Front cover for a servo's gear chamber, 20,000 a year. Z = 0 is the seam with the case below, X = 0 the output axis.

It must:
- match the case's 45 × 24 mm outline (R3 corners, from X −9.7) and its four 4.1 mm sockets at X −6.7 and 32.3, Y ±9, down to Z −9;
- take 2 × 16 screws from behind, heads at Z −19, and on the same centres 2 × 5 bracket screws from the front;
- hold a flanged 6 × 10 × 3 bearing (flange 11.2 × 0.6) with its lower face at Z 5.5, under 155 N sideways;
- hold two pins ending at Z 6.2: 1.5 mm at X 11.05, 140 N, gear hub up to Z 3.75; 1 mm at X 19.85, 55 N, gear up to Z 5.15;
- clear gears of 14.5 mm round the first pin (to Z 5.15) and 17.1 mm round the output (to Z 1.3), and a wheel hub at Z 9.5;
- give a 0.2 mm label a protected place.

The pins press on small seats, so the cover is moulded in PBT-GF30, with a 1.5 mm roof and 1.4 mm walls.

The bearing is pressed in from inside until its flange lies flush with the roof; the flange then stops it from leaving forwards. Three millimetres of bearing don't fit in the roof, so a 12.8 mm boss stands 1.5 mm proud, 1 mm short of the wheel's hub.

Bosses reach down to 0.1 mm above the gears, hold the pins' ends and keep the gears down. The one over the 1 mm pin is only 2.6 mm across, which leaves 0.24 mm beside the neighbouring gear's teeth.

Four 4 mm posts fit the case's sockets. One 1.6 mm pilot runs through each. The case screws end at Z −3 and the corner pockets' floors lie at Z 3, so 6 mm is left for the bracket screws. The label lies in a recess 0.2 mm deep. Beyond X 25.5 the front curves down to the far end.

CAD program (FreeCAD, mm):

```python
"""Gear cover."""

import math
import FreeCAD as App
import Part
from FreeCAD import Vector

CASE_L = 45
CASE_W = 24
CASE_R = 3
NEAR_X = -9.7
FAR_X = NEAR_X + CASE_L
FRONT_Z = 7
WALL, ROOF = 1.4, 1.5
DRAFT = 0.6
TAPER = math.tan(math.radians(DRAFT))
EDGE_R = 0.5
LEAD_IN = 0.3
PLAY = 0.1
INSIDE_R = 0.35
TIGHT = 0.02
PIN_SLIP = 0.02
CORNER_Y = CASE_W / 2 - CASE_R
CORNERS = [(x, y) for x in (NEAR_X + CASE_R, FAR_X - CASE_R) for y in (-CORNER_Y, CORNER_Y)]
SLOPE_X, SLOPE_END_Z = 25.5, 3.9
POCKET_Z, POCKET_REACH, POCKET_R, POCKET_BLEND, POCKET_EDGE_R = 3, 2.4, 1.5, 0.4, 0.3
SCALLOP_W, SCALLOP_DEPTH = 3.2, 0.7
MOUNT_PILOT_D = 1.6  # takes the case screws from behind, and leaves 6 mm for the bracket screws (2 x 5 or 2 x 6) from the front
POST_D, POST_Z, PIN_BOSS_D, PIN_FLOOR_Z = 4, -9, 3.6, 6.3
SECOND_BOSS_D = 2.6  # the boss over the second pin stays outside the sweep of gear 3's teeth
SEAT_BOSS_D, FLANGE_ROOM_D, GEAR_RELIEF_D = 12.8, 11.5, 17.8
LABEL_W, LABEL_END_X, LABEL_HOLLOW_R, LABEL_START_X, LABEL_R, LABEL_T = 17.4, 25.2, 10.7, 8.2, 0.6, 0.2
SMALL_LEAD_IN = 0.15
MIDDLE_X = 11.05
SECOND_X = MIDDLE_X + 8.8
MIDDLE_PIN_D = 1.5
SECOND_PIN_D = 1
GEAR_2_Z = -5.35
BELL_H = 6.6
GEAR_2_PINION = 3.9
GEAR_3_Z = -3.6
GEAR_3_PINION = 5.25
GEAR_3_FACE = 3.5
GEAR_3_DISH = 1.4
TOP_BEARING = (6, 10, 3)
TOP_FLANGE_T = 0.6
TOP_BEARING_Z = FRONT_Z - ROOF
SEAT_BOSS_Z = TOP_BEARING_Z + TOP_BEARING[2]
UP = Vector(0, 0, 1)


def outline(inset=0.0):
    """The case's plan, drawn in by inset, as (x0, x1, y0, y1, corner radius)."""
    return [(NEAR_X + inset, FAR_X - inset, inset - CASE_W / 2, CASE_W / 2 - inset, CASE_R - inset)]


def corner_squares(reach, radius):
    """A square over each corner of the case, reaching in past the screw by reach."""
    side = 4 * CASE_R
    squares = []
    for x, y in CORNERS:
        cx = x + math.copysign(side / 2 - reach, x)
        cy = y + math.copysign(side / 2 - reach, y)
        squares.append((cx - side / 2, cx + side / 2, cy - side / 2, cy + side / 2, radius))
    return squares


def rounded_wire(x0, x1, y0, y1, radius, inset, z):
    """A rounded rectangle at height z, drawn in by inset."""
    x0, x1, y0, y1, r = x0 + inset, x1 - inset, y0 + inset, y1 - inset, radius - inset
    return Part.Wire([
        Part.makeLine(Vector(x0 + r, y0, z), Vector(x1 - r, y0, z)),
        Part.makeCircle(r, Vector(x1 - r, y0 + r, z), UP, 270, 360),
        Part.makeLine(Vector(x1, y0 + r, z), Vector(x1, y1 - r, z)),
        Part.makeCircle(r, Vector(x1 - r, y1 - r, z), UP, 0, 90),
        Part.makeLine(Vector(x1 - r, y1, z), Vector(x0 + r, y1, z)),
        Part.makeCircle(r, Vector(x0 + r, y1 - r, z), UP, 90, 180),
        Part.makeLine(Vector(x0, y1 - r, z), Vector(x0, y0 + r, z)),
        Part.makeCircle(r, Vector(x0 + r, y0 + r, z), UP, 180, 270),
    ])


def drafted(plan, z0, z1):
    """Solids that have this plan at z0 and narrow toward z1."""
    inset = abs(z1 - z0) * TAPER
    return [Part.makeLoft([rounded_wire(*sides, 0, z0), rounded_wire(*sides, inset, z1)], True, True) for sides in plan]


def room(inset, reach):
    """The drafted space inside the walls and the four corner columns."""
    top_reach = reach + FRONT_Z * TAPER
    columns = drafted(corner_squares(top_reach, top_reach), FRONT_Z, 0)
    return drafted(outline(inset), 0, FRONT_Z)[0].cut(columns).removeSplitter()


def pegs(places, d, z0, z1, draft=DRAFT, lead_in=0.0, tip=0.0):
    """Round posts or cored holes, d across at z0 and narrowing toward z1; lead_in flares the start, tip chamfers the end."""
    way = math.copysign(1, z1 - z0)
    r0, r1 = d / 2, d / 2 - abs(z1 - z0) * math.tan(math.radians(draft))
    start = [(r0 + lead_in, z0), (r0, z0 + way * lead_in)] if lead_in else [(r0, z0)]
    end = [(r1, z1 - way * tip), (r1 - tip, z1)] if tip else [(r1, z1)]
    peg = section([(0, z0), *start, *end, (0, z1)]).revolve(Vector(0, 0, 0), UP, 360)
    return [peg.translated(Vector(x, y, 0)) for x, y in places]


def seat(x, d, z0, z1, lead_in=LEAD_IN):
    """The core of a parallel seat or bore, open at z0."""
    return pegs([(x, 0)], d, z0, z1, draft=0, lead_in=lead_in)


def level_edges(part, z):
    return [e for e in part.Edges if all(abs(h - z) < 1e-4 for h in [e.CenterOfMass.z] + [v.Z for v in e.Vertexes])]


def front_edges(part, z):
    """The edges around the front, all above z, without the line where the slope starts."""
    return [e for e in part.Edges if min(v.Z for v in e.Vertexes) > z and abs(e.CenterOfMass.x - SLOPE_X) > PLAY]


def is_inside(edge):
    """Whether the edge's middle lies within the walls."""
    c = edge.CenterOfMass
    return NEAR_X + WALL < c.x < FAR_X - WALL and abs(c.y) < CASE_W / 2 - WALL


def section(points):
    """A face in the XZ plane through (radius, z) points."""
    return Part.Face(Part.makePolygon([Vector(r, 0, z) for r, z in points + points[:1]]))


def label_recess(grow=0.0):
    z = FRONT_Z - LABEL_T
    width = LABEL_W + 2 * grow
    plate = Part.makeBox(LABEL_END_X - LABEL_START_X + 2 * grow, width, LABEL_T, Vector(LABEL_START_X - grow, -width / 2, z))
    round_core = Part.makeCylinder(LABEL_HOLLOW_R - grow, LABEL_T, Vector(0, 0, z)).rotated(Vector(0, 0, 0), UP, 180)
    plate = plate.cut(round_core)
    upright = [e for e in plate.Edges if abs(e.Vertexes[0].Z - e.Vertexes[-1].Z) > LABEL_T / 2]
    return plate.makeFillet(LABEL_R + grow, upright)


def front_block(rise, half_width):
    """The gear cover seen from the side, its front moved outward by rise: flat, then curving down to the far end."""
    run, fall = FAR_X - SLOPE_X, FRONT_Z - SLOPE_END_Z
    radius = (run**2 + fall**2) / (2 * fall)
    near, far, top = NEAR_X - WALL, FAR_X + WALL, FRONT_Z + rise
    angle = math.asin((far - SLOPE_X) / (radius + rise))

    def on_slope(a):
        return Vector(SLOPE_X + (radius + rise) * math.sin(a), -half_width, FRONT_Z - radius + (radius + rise) * math.cos(a))

    end = on_slope(angle)
    start = Vector(SLOPE_X, -half_width, top)
    points = [end, Vector(far, -half_width, -WALL), Vector(near, -half_width, -WALL), Vector(near, -half_width, top), start]
    edges = [Part.makeLine(a, b) for a, b in zip(points, points[1:])]
    edges.append(Part.Arc(start, on_slope(angle / 2), end).toShape())
    return Part.Face(Part.Wire(edges)).extrude(Vector(0, 2 * half_width, 0))


rise = SCALLOP_DEPTH / 2
# An oversize front with the four corner pockets and their shallow bevels; the cover is trimmed to it.
scalloped = front_block(rise, CASE_W / 2 + WALL)
scalloped = scalloped.cut(drafted(corner_squares(POCKET_REACH + PLAY, POCKET_R), FRONT_Z + WALL, -2 * WALL)).removeSplitter()
for x in (NEAR_X + CASE_R, FAR_X - CASE_R):
    # makeChamfer lays its first size on the first face that holds the edge, so the front leads the shell.
    probe = Part.Vertex(x, 0, FRONT_Z + rise)
    faces = sorted(scalloped.Faces, key=lambda f: f.distToShape(probe)[0])
    scalloped = Part.Solid(Part.Shell(faces))
    brinks = [e for e in scalloped.Faces[0].Edges
              if CORNER_Y - POCKET_REACH - WALL < abs(e.CenterOfMass.y) < CASE_W / 2 and NEAR_X < e.CenterOfMass.x < FAR_X]
    scalloped = scalloped.makeChamfer(1.5 * SCALLOP_W, SCALLOP_DEPTH + rise, brinks)
pocket_walls = []
for face in scalloped.Faces:
    u0, u1, v0, v1 = face.ParameterRange
    if TAPER / 2 < abs(face.normalAt((u0 + u1) / 2, (v0 + v1) / 2).z) < 2 * TAPER:
        pocket_walls.append(face)
scalloped = scalloped.makeFillet(POCKET_BLEND, [max(wall.Edges, key=lambda e: e.CenterOfMass.z) for wall in pocket_walls])

hollow = room(WALL, POST_D / 2 + PLAY).common(front_block(-ROOF, CASE_W)).removeSplitter()
hollow = hollow.makeFillet(INSIDE_R, front_edges(hollow, POCKET_Z - WALL))
hollow = hollow.cut(drafted(corner_squares(POCKET_REACH + WALL, POCKET_R + WALL), FRONT_Z, POCKET_Z - WALL)).removeSplitter()
hollow = hollow.fuse(pegs([(0, 0)], GEAR_RELIEF_D, 0, POCKET_Z - WALL)).removeSplitter()

cover = drafted(outline(), 0, FRONT_Z + WALL)[0].common(front_block(0, CASE_W)).removeSplitter()
cover = cover.makeFillet(EDGE_R, front_edges(cover, POCKET_Z))
cover = cover.common(scalloped).removeSplitter()
# The pockets' floors, blended into their walls and rounded along the outside.
cover = cover.fuse(drafted(outline(), 0, POCKET_Z)).removeSplitter()
cover = cover.makeFillet(POCKET_BLEND, [e for e in level_edges(cover, POCKET_Z) if is_inside(e)])
cover = cover.makeFillet(POCKET_EDGE_R, [e for e in level_edges(cover, POCKET_Z) if not is_inside(e)])
cover = cover.cut(hollow).removeSplitter()
# Corner posts locate the cover in the middle case and take the screws.
cover = cover.fuse(pegs(CORNERS, POST_D, 0, POST_Z, tip=LEAD_IN)).removeSplitter()
cover = cover.cut(pegs(CORNERS, MOUNT_PILOT_D, POST_Z, POCKET_Z, draft=0, lead_in=LEAD_IN))
cover = cover.cut(pegs(CORNERS, MOUNT_PILOT_D, POCKET_Z, 0, draft=0, lead_in=LEAD_IN))
# The upper bearing is pressed into a boss from inside, until its flange lies flush with the roof.
flange_z = TOP_BEARING_Z + TOP_FLANGE_T
cover = cover.fuse(pegs([(0, 0)], SEAT_BOSS_D, TOP_BEARING_Z, SEAT_BOSS_Z, tip=LEAD_IN)).removeSplitter()
cover = cover.cut(pegs([(0, 0)], FLANGE_ROOM_D, TOP_BEARING_Z, flange_z))
cover = cover.cut(seat(0, TOP_BEARING[1] - TIGHT, flange_z, SEAT_BOSS_Z, SMALL_LEAD_IN))
# Bosses hold the gear pins' upper ends and keep the gears down.
for x, d, boss_d, z in ((MIDDLE_X, MIDDLE_PIN_D, PIN_BOSS_D, GEAR_3_Z + GEAR_3_PINION + GEAR_3_FACE - GEAR_3_DISH),
                        (SECOND_X, SECOND_PIN_D, SECOND_BOSS_D, GEAR_2_Z + BELL_H + GEAR_2_PINION)):
    cover = cover.fuse(pegs([(x, 0)], boss_d, FRONT_Z - ROOF, z + PLAY)).removeSplitter()
    cover = cover.cut(seat(x, d + PIN_SLIP, z + PLAY, PIN_FLOOR_Z, SMALL_LEAD_IN))
cover = cover.cut(label_recess(PLAY)).removeSplitter()

result = cover
Part.show(result)
```
